A gripper has to stand clear of a robot's wrist, on a stem. Datum: the robot's tool face; distances run forward along its axis.

- Tool face: 40 mm across, recess 20 x 4 deep, four M5 threads on a 31.5 mm circle at 45°, and a 5 mm pin hole on that circle midway between two threads.
- Gripper mount: a plate 8 mm thick with a 12 mm bore, its rear face at 49 mm. In front of it, the gripper's body has a 12 mm recess, 3 deep.
- A 7 mm square steel bar crosses the mount at mid-thickness, on the pin hole's side of the axis, with its face 4.5 mm from the axis. It presses on the stem with 4.4 kN and must also stop the gripper from turning.
- Worst knock at the gripper's fingers: 100 N sideways, 140 mm from the datum.
- The gripper is taken off by hand once the bar is removed.
- 300 a year.

The stem is one turned piece of bare 6061, so it has no joint along its length that could work loose.

Its flange is 41 mm across and 4 thick. M5 heads on the 31.5 mm circle reach 20 mm out, so they bear fully. A spigot 3 mm long enters the recess, and a pin pressed into the flange clocks the stem.

The shank is 16 mm thick and steps down to 12 at 49 mm, which gives the mount a 2 mm shoulder to seat on. The end runs 2 mm beyond the mount and so centres the gripper too.

A flat is milled across the end, 4.5 mm from the axis and 7.2 wide. The bar lies in it, stops the gripper from turning, and keeps it from sliding off. This is also the weakest section: 100 N x 91 mm / 140 mm³ = 65 MPa, far below the yield of 6061-T6.

CAD program (build123d, mm):

```python
"""Tool stem. Its axis is x, forward is +x, and the robot's tool face is at x = 66."""

import math
from dataclasses import dataclass
from build123d import *

FLANGE_X = 66
LEAD_IN = 0.5  # chamfer of seats and spigots
FIT = 0.04  # taken off a spigot's diameter
PITCH = {3: 0.5, 4: 0.7, 5: 0.8, 6: 1.0, 10: 1.5}
CLEARANCE = {3: 3.4, 4: 4.5, 5: 5.5, 6: 6.6, 10: 12}
COUNTERBORE = {3: 6, 4: 8, 5: 9.5, 6: 11}


def polar(r, angle):
    return r * math.cos(math.radians(angle)), r * math.sin(math.radians(angle))


def ring(d, count, start=0):
    return [polar(d / 2, start + 360 * k / count) for k in range(count)]


def xyz(vector):
    return [round(c, 4) for c in vector]


def up(z, x=0, y=0):
    return Plane((x, y, z), (1, 0, 0), (0, 0, 1))


def front(x, y=0, z=0):
    return Plane((x, y, z), (0, 1, 0), (1, 0, 0))


@dataclass
class Holes:
    """Equal holes, from a face down. Threads are drilled three pitches deeper than they are tapped."""

    face: Plane
    at: list
    d: float
    depth: float
    kind: str = "drilled"  # or "tapped", "reamed"
    head: tuple = ()  # counterbore: diameter, depth
    sink: float = 0  # countersink diameter
    clear: float = 0  # how far above the face the counterbore cuts
    point: float = 140  # of the drill

    @property
    def drill(self):
        return {"tapped": self.d - PITCH.get(self.d, 0), "reamed": round(self.d - 0.2, 1)}.get(self.kind, self.d)

    @property
    def drill_depth(self):
        return self.depth + {"tapped": 3 * PITCH.get(self.d, 0), "reamed": 1}.get(self.kind, 0)

    def heads(self, rise=0):
        """Where screw heads bear: in the counterbores, or so far above the face."""
        return [self.face.location * Pos(u, v, rise - (self.head[1] if self.head else 0)) for u, v in self.at]

    def threads(self):
        mouths = [self.face.from_local_coords(p) for p in self.at]
        return [{"male": False, "d": self.d, "pitch": PITCH[self.d], "from": xyz(p), "to": xyz(p - self.face.z_dir * self.depth)} for p in mouths]

    def cutter(self):
        r, tip = self.d / 2, self.drill / 2
        mouth = [(self.head[0] / 2, self.clear), (self.head[0] / 2, -self.head[1]), (r, -self.head[1])] if self.head else [(r, self.clear)]
        if self.sink:
            mouth = [(self.sink / 2, 0), (r, r - self.sink / 2)]
        floor = [(r, -self.depth), (tip, -self.depth - 0.1)] if tip < r else []
        return turned([(0, self.clear), *mouth, *floor, (tip, -self.drill_depth), (0, -self.drill_depth - tip / math.tan(math.radians(self.point / 2)))])


def reamed(face, at, d, depth):
    return Holes(face, at, d, depth, "reamed")


def bolted(face, at, m, depth, sunk=0):
    return Holes(face, at, CLEARANCE[m], depth, head=(COUNTERBORE[m], sunk) if sunk else ())


@dataclass
class Pocket:
    """A recess or window, with round corners."""

    face: Plane
    length: float
    width: float
    corner: float
    depth: float
    clear: float = 0  # how far above the face it cuts

    def outline(self):
        with BuildSketch() as sketch:
            if 2 * self.corner < self.width:
                RectangleRounded(self.length, self.width, self.corner)
            else:
                SlotOverall(self.length, self.width)
        return sketch.face()

    def cutter(self):
        return Solid.extrude(Pos(0, 0, self.clear) * self.outline(), (0, 0, -self.depth - self.clear))


def turned(outline):
    """The solid of a closed (radius, z) outline."""
    return Solid.revolve(Face(Wire.make_polygon([(r, 0, z) for r, z in outline])), 360, Axis.Z)


def machine(*features):
    """Cuts holes, seats, pockets and grooves into the part that is being built."""
    for feature in features:
        with Locations(*[feature.face.location * Pos(*p) for p in getattr(feature, "at", [(0, 0)])]):
            add(feature.cutter(), mode=Mode.SUBTRACT)


@dataclass(frozen=True)
class Reducer:
    """Strain wave unit with crossed roller output bearing. Its output face is z = 0; depths go down from there."""

    size: int
    ratio: int
    flange: tuple  # diameter, from depth, to depth
    body: tuple  # the same; this diameter is the pilot
    flange_bolts: tuple  # circle, count, thread, first angle
    output: tuple  # diameter, thickness
    output_bolts: tuple
    shaft: tuple  # input: diameter, bore, z of its two ends
    input_bolts: tuple = ()
    torque: tuple = ()  # largest average and repeated peak, N m
    grams: tuple = ()  # housing, output, input
    tilt: int = 0  # the moment that its bearing must bear, N m
    efficiency: float = 0.7
    cup: float = 0  # diameter of the flexspline's room, where the bearing is a size larger than the gear set

    @property
    def length(self):
        return max(self.flange[2], self.body[2])

    def flange_points(self):
        return ring(*self.flange_bolts[:2], self.flange_bolts[3])

    def output_points(self):
        return ring(*self.output_bolts[:2], self.output_bolts[3])


UNIT_14_FLAT = Reducer(14, 50, (55, 4, 26), (36, 26, 29), (47.5, 8, 3, 22.5), (40, 11), (31.5, 4, 5, 45), (16, 8, -28, -5), (), (4.8, 12), (260, 95, 35), 20)
ISO_RECESS, ISO_PIN = (20, 4), 5  # with the output of the flat unit: tool flange ISO 9409-1-31.5-4-M5
STEM = (4, 16, 115, 12)  # flange thickness, rod, x of its shoulder, end diameter
MOUNT = (42, 28, 8)
STEM_PILOT = 2  # the stem reaches so far into the gripper
CLAMP_BAR = (7, 24)
CLAMP_FLAT = 4.5
GRIPPER_X = STEM[2] + MOUNT[2]
STEM_HOLES = bolted(front(FLANGE_X + STEM[0]), UNIT_14_FLAT.output_points(), 5, STEM[0] + 1)
STEM_PIN = reamed(front(FLANGE_X + STEM[0]), [(0, UNIT_14_FLAT.output_bolts[0] / 2)], ISO_PIN - 0.02, STEM[0] + 1)  # the pin is pressed into the stem
CLAMP_FACE = up(CLAMP_FLAT, STEM[2] + MOUNT[2] / 2)
STEM_FLAT = Pocket(CLAMP_FACE, CLAMP_BAR[0] + 0.2, 2 * STEM[3], 3.1, 0, clear=STEM[3] / 2 - CLAMP_FLAT)


def rounded(points, face=Plane.XY):
    """A closed outline through (x, y, corner radius)."""
    with BuildSketch() as sketch:
        with BuildLine():
            Polyline([p[:2] for p in points], close=True)
        make_face()
        for x, y, r in points:
            if r:
                fillet(sketch.vertices().sort_by_distance((x, y, 0))[0], r)
    outline = sketch.face()
    return face * (outline if outline.normal_at().Z > 0 else -outline)


def lathe_section(outside, inside, face=Plane.XZ):
    return rounded([(r, z, 0) for r, z in outside + inside[::-1]], face)


ABOUT_X = Plane((0, 0, 0), (0, 1, 0), (0, 0, -1))  # radius along y, axis along x


def stem_profile():
    thick, shank, shoulder, end = STEM
    pilot, flange, end, tip = (ISO_RECESS[0] - FIT) / 2, UNIT_14_FLAT.output[0] / 2 + 0.5, (end - FIT) / 2, GRIPPER_X + STEM_PILOT
    return ([(pilot - LEAD_IN, FLANGE_X - 3), (pilot, FLANGE_X - 3 + LEAD_IN), (pilot, FLANGE_X), (flange, FLANGE_X), (flange, FLANGE_X + thick), (shank / 2 + 1, FLANGE_X + thick), (shank / 2, FLANGE_X + thick + 1),
             (shank / 2, shoulder), (end, shoulder), (end, tip - LEAD_IN), (end - LEAD_IN, tip)], [(0, FLANGE_X - 3), (0, tip)])


with BuildPart() as stem:
    revolve(lathe_section(*stem_profile(), ABOUT_X), Axis.X)
    machine(STEM_HOLES, STEM_PIN, STEM_FLAT)

result = stem.part
```
